- A hand-tightened nut that draws a pipe sleeve onto a pool pump's port. Undone, it must slide back and free the pump.
- Datum: the joint face, z = 0, with the port below and the sleeve above; mm.
- Port: male G 3 thread (87.9 across, pitch 2.309) from the face down to z = −13. Its end is chamfered 2 × 45°, to 83.9 across at the face.
- Sleeve collar: 83.8 across, from z = 0 to 10. Its back carries the pull from radius 39.5 out.
- Behind the collar the nut slides over pipe up to 78 across.
- Pressure: 1.6 bar at most inside a seal 78 across.
- Wet hands, chlorinated water, 30 °C.
- Two on each pump: 4,000 a year.

The pull is modest: 0.16 MPa on a 78 circle is about 760 N. Spread over the collar's 575 mm² of back it presses with 1.3 MPa, so PVC is strong enough, and the water does not harm it.

The blank is injection moulded and its thread cut on a lathe. A moulded thread would need an unscrewing core, which 4,000 pieces hardly repay.

The thread runs from z = −14 to −1, as long as the port's. That also sets how far the nut must run back: 14. Its shoulder is 4 thick with a 78.6 bore, so it clears a 78 pipe by 0.3 all round and still covers the collar's back.

Above the thread a relief 88.2 across runs from z = −1 to 2. Without it the nut would not close the joint: the bore round the collar is only 84.7, and the port's chamfer reaches that width at z = −0.4, so a step at z = −1 would land on the port while the joint is still 0.6 open. With the step at z = 2 the port stays 2.4 clear of it. The relief is turned before the thread is cut; it leaves 3.7 of wall and gives the threading tool room to run out.

Outside the thread about 4 mm of wall remains. Forty ribs give wet hands a grip, and a plain band 4 high closes the open end, where the nut is weakest. Over all it is 99.8 across.

The model, in FreeCAD:

```python
"""Union nut."""

from math import radians, tan
import FreeCAD as App
import Part
from FreeCAD import Vector

DRAFT = 0.6
SLOPE = tan(radians(DRAFT))
WALL = 4
UNION_THREAD = 87.9
UNION_CORE = 84.9
COLLAR = 10
NUT_LENGTH = 28
NUT_REACH = NUT_LENGTH - COLLAR - WALL  # past the joint face; each nut runs back further than this
ELBOW_R = 39


def turned(*corners):
    """A solid about Z from the corners (r, z) of its section."""
    points = [Vector(r, 0, z) for r, z in corners]
    section = Part.Face(Part.makePolygon(points + points[:1]))
    return section.revolve(Vector(0, 0, 0), Vector(0, 0, 1), 360)


def peg(d, z0, z1):
    """A drafted boss or core pin, d across at z0 and narrowing toward z1."""
    return Part.makeCone(d / 2, d / 2 - (z1 - z0) * SLOPE, z1 - z0, Vector(0, 0, z0))


def rib(r0, r1, thick, z0, z1):
    """A drafted rib along X, of this thickness at its root z0."""
    tip = thick / 2 - abs(z1 - z0) * SLOPE
    points = [
        Vector(r0, -thick / 2, z0),
        Vector(r0, thick / 2, z0),
        Vector(r0, tip, z1),
        Vector(r0, -tip, z1),
    ]
    return Part.Face(Part.makePolygon(points + points[:1])).extrude(Vector(r1 - r0, 0, 0))


mouth = UNION_THREAD
bore = UNION_THREAD

top, end = COLLAR + WALL, -NUT_REACH
grip = rib(47, 50, 4.2, end + 4, top - 4).common(peg(99, end + 4, top)).removeSplitter()
grips = [grip.rotated(Vector(0, 0, 0), Vector(0, 0, 1), i * 360 / 40) for i in range(40)]

nut = turned(
    (ELBOW_R + 0.4, top),
    (47.6, top),
    (48, end + 4),
    (49.86, end + 4),
    (49.9, end),
    (mouth / 2, end),
    (bore / 2, -1),
    (UNION_THREAD / 2 + 0.15, -1),  # a turned relief clears the port's end
    (UNION_THREAD / 2 + 0.15, 2),
    (UNION_CORE / 2 - 0.1, 2),
    (UNION_CORE / 2 - 0.25, COLLAR),
    (ELBOW_R + 0.3, COLLAR),
)
top_edges = [e for e in nut.Edges if all(abs(v.Z - top) < 1e-6 for v in e.Vertexes)]
rim = max(top_edges, key=lambda e: e.Length)
nut = nut.makeFillet(1.5, [rim])
nut = nut.fuse(grips).removeSplitter()

result = nut
Part.show(result)
```
